- Job: carries a wiper motor's worm wheel and turns the crank.
- Datum: the worm's axis, z = 0; z runs up the shaft.
- Wheel: an acetal hub, 22 mm across, from z = -8.5 to 5.9, drives the lower end.
- Bearings: two bronze bushes of 12 mm bore, at z = 6 to 18 and 24.9 to 36.9. An O-ring of 11.6 x 2.4 seals above them, in a 16 mm bore.
- A washer and a push-on retainer grip a plain 12 mm shaft between z = 40 and 42.6.
- Crank: 5 mm thick, its underside at z = 44, with a 1:3 taper bore of 11.57 mm there. An M8 x 1.25 flange nut, 8 mm high, holds it.
- The link rod sweeps across above; stay under z = 60.
- Load in a jam: 20 N m, and 480 N sideways at z = 61.
- 200,000 a year.

The worst section is at the top of the upper bush. There the rod bends the shaft with 480 x 24.1 = 11.6 N m, or 69 MPa, and the torque adds 60 MPa of shear. An 11.94 mm journal in 23MnB4, tempered to class 8.8, carries that easily, and its size gives 0.06 mm of running play.

The foot is 16 mm across and 9.5 mm long, and knurled. The wheel is moulded round it, with 3 mm of acetal outside. At 8 mm radius, 20 N m shears the plastic with only about 5 MPa.

From z = 43 the shaft tapers 1:3 to 10.2 mm at 48.2. Its serrations bite into the crank. The taper ends below the crank's top, so the nut presses on the crank alone. The M8 thread runs to 58.5, which fills the nut and clears the rod.

Every step gets smaller upward from the foot, so the blank can be cold-headed. Thread and knurl are rolled, and the journal is ground for bushes and seal.

The part in FreeCAD (millimetres):

```python
"""Output shaft."""

import FreeCAD as App
import Part
from FreeCAD import Vector

RUN = 0.06  # journals are this much under their bushes
OUTPUT_BUSH = (12, 16, 12)
PLATE_T = 5
CRANK_Z = 44
OUTPUT_M, OUTPUT_PITCH, OUTPUT_TOP = 8, 1.25, 58.5
OUTPUT_D, OUTPUT_FOOT = OUTPUT_BUSH[0] - RUN, (8, -6.5, 3)  # the foot's radius, from, to
TAPER = 1 / 3  # of the serrated seat for the crank
OUTPUT_SEAT_FROM, OUTPUT_SEAT_TO = CRANK_Z - 1, CRANK_Z + PLATE_T - 0.8  # the nut bears on the crank alone
OUTPUT_SEAT_R = (OUTPUT_D - TAPER * (OUTPUT_SEAT_TO - OUTPUT_SEAT_FROM)) / 2


def thread_end(d, pitch, start, tip):
    """The corners of a rolled thread that runs out a pitch before its shoulder."""
    blank = (d - 0.65 * pitch) / 2
    return [(blank, start), (blank, start + pitch), (d / 2, start + pitch), (d / 2, tip - 0.8), (d / 2 - 0.8, tip), (0, tip)]


foot, low, high = OUTPUT_FOOT

corners = [(0, low), (foot, low), (foot, high), (OUTPUT_D / 2, high), (OUTPUT_D / 2, OUTPUT_SEAT_FROM),
           (OUTPUT_SEAT_R, OUTPUT_SEAT_TO), *thread_end(OUTPUT_M, OUTPUT_PITCH, OUTPUT_SEAT_TO, OUTPUT_TOP), (0, low)]
profile = Part.Face(Part.makePolygon([Vector(r, 0, z) for r, z in corners]))
shaft = profile.revolve(Vector(0, 0, 0), Vector(0, 0, 1), 360)

rims = [e for e in shaft.Edges
        if isinstance(e.Curve, Part.Circle) and abs(e.Curve.Radius - foot) < 1e-6]  # both rims of the foot
result = shaft.makeFillet(0.5, rims)
Part.show(result)
```
